Under a level steel tube, 17.2 mm across, a spring balancer has to hang from a fixed point. The balancer has a latched steel hook of 6 mm wire, 18 mm wide inside, which must go on and off by hand and swing freely. Balancer and cable together weigh up to 3.6 kg and sway as a welding robot pulls the cable about. The hook must not slide along the tube or jump off. 400 a year, painted together with the tube.

A closed loop can't be jumped off, so I bend a rod into a U and weld both legs under the tube. It takes one bend and two welds, and S235 suits both.

The rod is 8 mm. It passes easily through the 18 mm hook, and 3.6 kg stresses it by only a few MPa, so the size is there for wear and for a sound weld. The bend has a 16 mm radius on the centre line, twice the rod's thickness, which bends cold without trouble.

Legs of 16 mm leave an opening 24 mm wide and 28 mm high under the tube. That is room for the 6 mm hook to be threaded in and to swing. The round bottom brings the hook back to the middle when the cable stops pulling.

CAD program (build123d, mm):

```python
"""Cable hook. A staple, welded under the tube by both legs.
Drawn upside down: the leg ends, which meet the tube's underside, are at Z = 0, and the bend is on top. X runs along the tube."""

import math
from build123d import *

def polar(r, angle):
    return r * math.cos(math.radians(angle)), r * math.sin(math.radians(angle))


HOOK_WIRE = 8
HOOK_R = 16
HOOK_DROP = 16
CUT = Mode.SUBTRACT
d = HOOK_WIRE
bore = 0
knee = HOOK_DROP
radius = HOOK_R
angle = 180
last = HOOK_DROP
start = 0

with BuildPart() as tube:
    with BuildLine(Plane.XZ) as path:
        (x, y), (dx, dy) = polar(radius, 180 - angle), polar(last, 90 - angle)
        Line((0, start), (0, knee))
        TangentArc((0, knee), (radius + x, knee + y), tangent=(0, 1))
        Line((radius + x, knee + y), (radius + x + dx, knee + y + dy))
    with BuildSketch(Plane.XY.offset(start)):
        Circle(d / 2)
        if bore:
            Circle(bore / 2, mode=CUT)
    sweep(path=path.wire())

result = tube.part
```
